To lock a drone's folding arm open, a hand-turned ring must draw a fixed tongue and the arm's knuckle together, and slide back along the arm to free them. Measured out from the hinge line, tongue and knuckle share a taper, 62.5 mm across at 58 mm and 60.6 mm at the tongue's tip at 75 mm; the knuckle carries an M60 x 3 external thread from 78 to 104 mm, and beyond it the arm is a plain 40 mm tube. A crew member applies about 3 N m, rotor vibration must not loosen it, spray and grit reach it, another 40 mm tube lies 78 mm away between axes when the arms are stowed, and six arms on 2,000 aircraft make 12,000 a year.

Everything that matters here is round and must be concentric, so the sleeve is turned from 6061-T6 tube, with taper, thread and ring groove cut in one chucking. Anodising protects it from grit.

The sleeve is 64 mm long and 67 mm across, which fits a hand and leaves about 24 mm to the stowed tube. Its mouth matches the taper: 0.95 mm of radius over 17 mm, about 3 degrees. That shallow wedge turns a light hand torque into a firm grip and takes up wear.

The tongue lies 17 mm deep in the mouth. Six turns of 3 mm move the sleeve 18 mm and free it.

The far end narrows to 40.6 mm round the tube and holds a 39.5 x 2.5 mm O-ring in a groove. The ring rubs on the tube and keeps the sleeve from running back. I expect about 1.5 N m of drag, to be tested. The outside is knurled for wet gloves.

The part in CadQuery (millimetres):

```python
"""Lock sleeve."""

import cadquery as cq

TONGUE_END = 75
SLEEVE_START, SLEEVE_END, SLEEVE_D = 58, 122, 67
LOCK_CONE = (31.25, 30.3)  # radius of the sleeve's skirt at its mouth and at the tongue's tip
LOCK_D = 60
LOCK_FROM = 79
LOCK_TO = 102
NOSE_R = 20.3
BRAKE_GROOVE = (22.2, 117.5, 120.5)

SLEEVE_BORE = [(LOCK_CONE[0], SLEEVE_START), (LOCK_CONE[1], TONGUE_END), (LOCK_CONE[1], LOCK_FROM), (LOCK_D / 2, LOCK_FROM), (LOCK_D / 2, LOCK_TO), (30.3, LOCK_TO), (30.3, 108), (28.3, 108), (NOSE_R, 116), (NOSE_R, SLEEVE_END)]
SLEEVE_SKIN = [(26, SLEEVE_END), (SLEEVE_D / 2, 110), (SLEEVE_D / 2, SLEEVE_START + 0.8), (SLEEVE_D / 2 - 0.8, SLEEVE_START)]

# the outside is drawn smooth; its knurl for the hand is left out
sleeve = cq.Workplane("XZ").polyline(SLEEVE_BORE + SLEEVE_SKIN).close().revolve(360, (0, 0), (0, 1))

groove_r, groove_from, groove_to = BRAKE_GROOVE
groove = cq.Workplane("XY").workplane(offset=groove_from).circle(groove_r).extrude(groove_to - groove_from)

result = sleeve.cut(groove)
```
